Silicone at up to 6 bar is shut off in a dispensing valve by a steel poppet that rises against this ring. It must seal without leaving a string, and be easy to swap when worn.

Take the ledge in the nozzle as datum. The ledge has a 12 mm hole and lies at the bottom of a 15 mm bore. From above, the valve body's end face, 10 mm inside and 14.4 mm outside, is screwed down on the ring. Nozzle and body would touch each other with 3.7 mm between the two faces, and must not.

The poppet's cone narrows from 10 to 7 mm across over 1.5 mm of height. When shut, its narrow end is 1.5 mm above the ledge. Its 5 mm stem runs up through the ring, with the glue around it. Air and spring press it up with 205 N. One per valve, 300 a year.

Cured silicone doesn't stick to PTFE, and PTFE gives enough to seal against a turned steel cone. The shape is round throughout, so it is turned from rod.

The outside is 14.6 mm, loose in the 15 mm bore, so the poppet can centre the ring before it is tightened. At 4 mm thick it is gripped while nozzle and body are still 0.3 mm apart, so all the clamping force goes into the seal.

The hole is 7 mm and leaves 19 mm² round the stem for the glue. Its lower end opens to 10 mm over 1.5 mm, which matches the poppet's cone. Seen along the axis, that land is 40 mm², so 205 N gives 5 MPa, which PTFE bears.

The land has no metal above it, since the body is open to 10 mm. The full thickness carries the push in shear: 205 / (π x 10 x 4) = 1.6 MPa.

CAD program (CadQuery, mm):

```python
"""Valve seat."""

import cadquery as cq

SEAT_D, SEAT_T, SEAT_BORE = 14.6, 4, 7

SEAT_LAND = 1.5  # 40 mm2 under the 205 N of air and spring
SEAT_HOLE = [(SEAT_BORE / 2, SEAT_T), (SEAT_BORE / 2, SEAT_LAND), (SEAT_BORE / 2 + SEAT_LAND, 0)]

result = (
    cq.Workplane("XZ")
    .polyline([(SEAT_D / 2, 0), (SEAT_D / 2, SEAT_T), *SEAT_HOLE])
    .close()
    .revolve(360, (0, 0, 0), (0, 1, 0))
)
```
